Design the removable back of a ward robot's chest, which covers powered drives and cables. Take heights from the floor and the rest from the upright neck axis. The front half meets it in the plane of that axis: about 400 mm wide from 730 to 930 high, 370 at 995, closing over the shoulders at about 1,030, and up to 180 deep toward the front. Below, the skirt ends in an arc of 424 radius about a point 1,094 high. Its rear half has four M4 screws of its own, reached from outside, and draws straight back. A turning neck plate, 102 across, lies at 1,020 to 1,026 high; a fixed collar with a neck 168 across hides the edge round it and stays on when this piece comes off. The collar's foot lies on the shells and reaches 101 behind the axis; its two posts, 8 across, stand 70 to each side of the axis. M4 inserts sit behind the skin at 36 to each side, 682 high, and 30 to each side, 970 high. The right shoulder takes a stop button's well, 50 inside, 36 behind the axis at 996 high. We build 50 a year on a small tooling budget.

The piece is a half shell that pulls off its form backward, so I form it from flame-retardant ABS, 3.3 mm thick, and give it the front half's outline. One form then serves front and back, which the tooling budget asks for. Its side edges have 3 degrees of draft and stand 0.3 mm back from the seam, as does the arc at the waist.

At the top I rout a notch 154 mm wide from 1,023 up. It clears the turning plate by 26 mm at each side and the collar's posts by about 2. Its edges stay hidden under the collar's foot, the rear one about 94 behind the axis. Dropped straight, the shell's sloping top would land on the upper inserts. Once the rear skirt is off, it can come 20 mm back as it drops 16, and then draw straight out backward while the collar stays. With that skirt on it can't, as the gap at the waist is only 0.6 mm.

The stop button's opening is 50 mm, the same as its well, and is cut square to the shoulder's slope, so the well can be bonded behind it. Four 4.5 mm holes take M4 screws into the inserts. They are this piece's only fasteners, and all are reached from outside.

The part in build123d (millimetres):

```python
"""Rear bodice.

It is drawn half a turn about the neck axis (z) from where it stands: here -y is the robot's back and +x its right.
Heights are from the floor.
"""

import functools
import math
from build123d import *

SIDES = (1, -1)  # the robot's right, left
SEAM = 0.3  # each shell stands back so far from a seam
CLEAR = {3: 3.4, 4: 4.5, 5: 5.5, 6: 6.6}  # clearance holes; a tapped hole is drawn at its thread's diameter
DRAFT = 3  # of the body shells at their parting
PARTING_PAST = 12  # the forming tool runs on so far behind the parting
BODY_ROWS = tuple((z, -half, half, -deep, deep, PARTING_PAST, full) for z, half, deep, full in [  # the back repeats the front
    (196, 140, 140, 2.8), (207, 190, 192, 2.8), (217, 220, 224, 2.8), (234, 245, 250, 2.8), (268, 259, 261, 2.8),
    (320, 260, 259, 2.8), (420, 248, 240, 2.8), (505, 232, 219, 2.8), (590, 216, 197, 2.8), (660, 205, 181, 2.8),
    (730, 200, 172, 2.9), (800, 199, 170, 2.9), (870, 199, 168, 2.9), (928, 198, 160, 2.9), (965, 196, 146, 2.9),
    (995, 185, 126, 2.9), (1016, 162, 104, 2.8), (1026, 130, 87, 2.5), (1031, 95, 68, 2.2), (1036, 55, 42, 2)])
BODY_WALL = 3.3
HEM_BOLT, SKIRT_BOLT, BODICE_BOLT, CHEST_BOLT = (40, 245), (36, 657), (36, 682), (30, 970)  # x, z of the screws in the rear shells
HEM_Z, WAIST_Z, WAIST_R = 216, 670, 424  # the waist seam is an arc, lowest at the centre
NECK_NOTCH = (77, 1023, 12)  # half width, height, corner; under the collar
STOP_AT, STOP_WELL_D, STOP_WELL_DEPTH = (36, 996), 50, 20  # y, z on the right shoulder; 13 of finger room all round the head
ON = (Align.CENTER, Align.CENTER, Align.MIN)


def tan(degrees):
    return math.tan(math.radians(degrees))


def rounds(points, d, start, end, plane=Plane.XY, mode=Mode.ADD):
    """Bosses at points of a plane, from start to end along its normal."""
    with Locations(*[plane.location * Pos(x, y, min(start, end)) for x, y in points]):
        Cylinder(d / 2, abs(end - start), align=ON, mode=mode)


def holes(points, d, start, end, plane=Plane.XY):
    rounds(points, d, start, end, plane, Mode.SUBTRACT)


def even(rows, count):
    """Rows at even steps, on smooth curves through the given ones."""
    steps = [math.hypot(b[0] - a[0], max(abs(v - u) for u, v in zip(a[1:5], b[1:5]))) for a, b in zip(rows, rows[1:])]
    rates = [[(v - u) / h for u, v in zip(a, b)] for a, b, h in zip(rows, rows[1:], steps)]
    slopes = [rates[0], *([(p * k + q * h) / (h + k) for p, q in zip(a, b)] for a, b, h, k in zip(rates, rates[1:], steps, steps[1:])), rates[-1]]
    out = []
    for i in range(count):
        s, k = i * sum(steps) / (count - 1), 0
        while k < len(steps) - 1 and s > steps[k]:
            s, k = s - steps[k], k + 1
        t, h = s / steps[k], steps[k]
        weights = ((1 + 2 * t) * (1 - t) ** 2, t * t * (3 - 2 * t), t * (1 - t) ** 2 * h, t * t * (t - 1) * h)
        out.append([sum(w * v for w, v in zip(weights, values)) for values in zip(rows[k], rows[k + 1], slopes[k], slopes[k + 1])])
    return out


def spot(row, angle):
    z, x0, x1, y0, y1, mid, full = row
    c, s = math.cos(angle), math.sin(angle)
    r = (abs(c) ** full + abs(s) ** full) ** (-1 / full)
    return Vector((x0 + x1) / 2 + (x1 - x0) / 2 * r * c, mid + (y1 - mid if s > 0 else mid - y0) * r * s, z)


@functools.cache
def skin(rows, wall, count, half=False):
    """A smooth solid along z through rows, wall smaller all over. A half is the side toward -y, with draft at its parting."""
    rows, rings = even(rows, count), []
    angles = [math.pi * k / 16 for k in (range(16, 33) if half else range(-8, 24))]
    for i, row in enumerate(rows):
        below, above, points = rows[max(i - 1, 0)], rows[min(i + 1, count - 1)], []
        for a in angles:
            point = spot(row, a)
            out = (spot(row, a + 0.01) - spot(row, a - 0.01)).cross(spot(above, a) - spot(below, a)).normalized()
            deep = row[5] - point.Y
            point -= out * (wall + half * tan(DRAFT) * deep * (1 - deep / (row[5] - row[3])))
            if i in (0, count - 1):
                point = Vector(point.X, point.Y, row[0] + (-wall if i else wall))
            points.append(point)
        curve = Edge.make_spline(points, periodic=not half, parameters=list(range(len(points) + (not half))))
        rings.append(Wire([curve, Edge.make_line(points[-1], points[0])] if half else [curve]))
    return Solid.make_loft(rings)


def body_skin(wall=0):
    return skin(BODY_ROWS, wall, 44, True)


def on_skin(solid, start, way, along=(1, 0, 0)):
    """The tangent plane where a line from outside first meets a skin; its x runs as near to along as it can."""
    point, normal = min(solid.find_intersection_points(Axis(start, way)), key=lambda hit: (hit[0] - Vector(start)).length)
    normal = -normal if normal.dot(Vector(way)) > 0 else normal
    return Plane(point, Vector(along) - normal * normal.dot(Vector(along)), normal)


def on_chest(x, z):
    return on_skin(body_skin(), (x, -400, z), (0, 1, 0))


FRONTAL = Plane.XZ  # sketch (x, z), normal -y
STOP_WELL = on_skin(body_skin(), (400, -STOP_AT[0], STOP_AT[1]), (-1, 0, 0), (0, 1, 0))
HEM_BOLTS, SKIRT_BOLTS, BODICE_BOLTS, CHEST_BOLTS = ([on_chest(s * x, z) for s in SIDES] for x, z in (HEM_BOLT, SKIRT_BOLT, BODICE_BOLT, CHEST_BOLT))


def waist(grow):
    with BuildSketch(FRONTAL) as arc:
        with Locations((0, WAIST_Z + WAIST_R)):
            Circle(WAIST_R + grow)
    return arc.sketch


@functools.cache
def body_shell():
    with BuildPart() as shell:
        add(body_skin())
        split(bisect_by=FRONTAL.offset(SEAM))
        split(bisect_by=Plane.XY.offset(HEM_Z))
        add(body_skin(BODY_WALL), mode=Mode.SUBTRACT)
    return shell.part


def neck_notch():
    half, high, corner = NECK_NOTCH
    with BuildSketch(FRONTAL) as notch:
        with Locations((0, high)):
            RectangleRounded(2 * half, 30, corner, align=(Align.CENTER, Align.MIN))
    return notch.sketch


@functools.cache
def bodice_half():
    with BuildPart() as bodice:
        add(body_shell())
        extrude(waist(-SEAM), 300, both=True, mode=Mode.INTERSECT)
        extrude(neck_notch(), 300, both=True, mode=Mode.SUBTRACT)
    return bodice.part


with BuildPart() as bodice:
    add(bodice_half())
    holes([(0, 0)], STOP_WELL_D, -STOP_WELL_DEPTH, 2, STOP_WELL)
    for plane in BODICE_BOLTS + CHEST_BOLTS:
        holes([(0, 0)], CLEAR[4], -8, 2, plane)

result = bodice.part
```
